A 40 kg carriage runs up and down a mast at 0.6 m/s on a toothed belt. If it overruns at the bottom, it lands on two rubber buffers, one each side of the belt. This part carries one of them.

Datum: the vertical seat on the mast's plate, at the lower of two M8 screws from behind; the other is 48 mm higher, and both reach 15 mm in. The buffer is 20 mm across and 25 mm tall with a 10 mm M6 stud. It stands upright, its axis 59 mm in front of the seat and its foot 15 mm below the datum.

A belt guard reaches up to 46 mm below the datum. Carriage parts pass 70 mm in front of the seat. Allow 1 kN on the buffer. We need 30 a year.

An L shape joins the two places: a leg up the mast's plate for the screws, and an arm forward under the buffer. It is milled from 6061, 15 mm thick, in two set-ups; the holes in its edges follow in a jig.

The arm is 29 mm deep. Its underside stays 2 mm above the guard, and its tip at 68 mm stays 2 mm behind the passing carriage. One kilonewton acts 31 mm beyond the leg, so the arm bends with 31,000 / 2,102 = 15 N/mm².

The leg is 28 mm deep and rises 12 mm past the upper screw. That screw has a lever of 92 mm from the block's lower edge and sees about 640 N. Its threads are 17 mm deep. A 10 mm radius eases the inner corner, and an M6 thread 12 mm deep takes the buffer's stud.

The model, in build123d:

```python
"""Stop block. Carries one of the carriage's two lower buffers, beside the belt.

Drawn from the axis of the belt's drive pulley, x forward and z up. The brief's datum, the lower screw on the seat, lies at x = -28, y = 7.5, z = 110.
"""

import math
from build123d import *

def grid(u, v, at=(0, 0)):
    """The points u to either side and v above and below a centre."""
    return [(at[0] + a, at[1] + b) for a in sorted({-u, u}) for b in sorted({-v, v})]


PITCH = {3: 0.5, 4: 0.7, 5: 0.8, 6: 1, 8: 1.25, 10: 1.5, 12: 1.75}
RAIL_20 = dict(w=20, h=17.5, floor=9, m=5, thread=6, top=30, block_w=44, block_l=78, holes=grid(16, 18))  # size 20 profile rail and square block
BUFFER_H = 25
SECTION = (80, 40)
CROSS_T = 10
STAGE_GAP = RAIL_20["top"] + CROSS_T
FIXED_X = 310
MIDDLE_X = FIXED_X + SECTION[0] + STAGE_GAP
OUTER_X = MIDDLE_X + (SECTION[0] + SECTION[1]) / 2 + STAGE_GAP
OUTER_BACK = OUTER_X - SECTION[1] / 2
SCAN_GUARD_POSTS = [(0, 34), (0, 54)]
SCAN = (-690, 410)
CARRIAGE_Z = 1570
SCAN_X = 538
SCAN_Z = (720, 2100)
MOUNT_T = 15
SCAN_BUFFER_X = 569
MOUNT_BOLTS = (780, 830, 878)
CLAMP_Z = (-40, 45)
WAYS = {"+x": (1, 0, 0), "-x": (-1, 0, 0), "+y": (0, 1, 0), "-y": (0, -1, 0), "+z": (0, 0, 1), "-z": (0, 0, -1)}
SUB = Mode.SUBTRACT


def spot(axis, along, u, v):
    """The point that lies so far along an axis, with its other two coordinates in their usual order."""
    return {"x": (along, u, v), "y": (u, along, v), "z": (u, v, along)}[axis[-1]]


def seats(way, along, points):
    """Places on a face, their z pointing out of it."""
    return [Plane(spot(way, along, *p), x_dir=(0, 1, 0) if way[1] == "x" else (1, 0, 0), z_dir=WAYS[way]).location for p in points]


def outline(corners):
    """A face from its corners, (u, v) or (u, v, radius)."""
    points, path = [Vector(c[0], c[1]) for c in corners], []
    for k, corner in enumerate(corners):
        here, radius = points[k], corner[2] if len(corner) > 2 else 0
        back, on = (points[k - 1] - here).normalized(), (points[(k + 1) % len(points)] - here).normalized()
        half = math.radians(back.get_angle(on)) / 2
        reach = radius / math.tan(half)
        path.append((here + back * reach, here + (back + on).normalized() * (radius / math.sin(half) - radius), here + on * reach) if radius else (here,))
    edges = []
    for bend, following in zip(path, path[1:] + path[:1]):
        edges += [Edge.make_three_point_arc(*bend)] if len(bend) == 3 else []
        edges += [Edge.make_line(bend[-1], following[0])] if (bend[-1] - following[0]).length > 1e-6 else []
    return Face(Wire(edges))


def sink(profile, way, points, face):
    """Cuts a revolved hole of (radius, depth) into a face at each point."""
    tool = Solid.revolve(Plane.XZ * outline([(0, 0), *((r, -depth) for r, depth in profile), (0, -profile[-1][1])]), 360, Axis.Z)
    add([place * tool for place in seats(way, face, points)], mode=SUB)


def tapped(way, m, points, face, depth):
    """Blind threads; the core is drilled three pitches deeper."""
    core, floor = round(m - PITCH[m], 1) / 2, depth + 3 * PITCH[m]
    sink([(m / 2, 0), (m / 2, depth), (core, depth), (core, floor), (0.01, floor + 0.6 * core)], way, points, face)


def stop_outline():
    """The height of the buffer's seat, and the outline from the arm's tip back and up to the top of the leg, both from the drive pulley's axis."""
    top, leg = CARRIAGE_Z + CLAMP_Z[0] + SCAN[0] - BUFFER_H - SCAN_Z[0], MOUNT_BOLTS[-1] + 12 - SCAN_Z[0]
    return top, [(40, top, 3), (0, top, 10), (0, leg, 6), (OUTER_BACK - SCAN_X, leg)]


back, (top, upper), low = OUTER_BACK - SCAN_X, stop_outline(), SCAN_GUARD_POSTS[1][1] + 12
with BuildPart() as part:
    with BuildSketch(Plane.XZ):
        add(outline([(back, low), (40, low, 6), *upper]))
    extrude(amount=-MOUNT_T)
    tapped("-x", 8, [(MOUNT_T / 2, z - SCAN_Z[0]) for z in MOUNT_BOLTS[1:]], back, 17)
    tapped("+z", 6, [(SCAN_BUFFER_X - SCAN_X, MOUNT_T / 2)], top, 12)

result = part.part
```
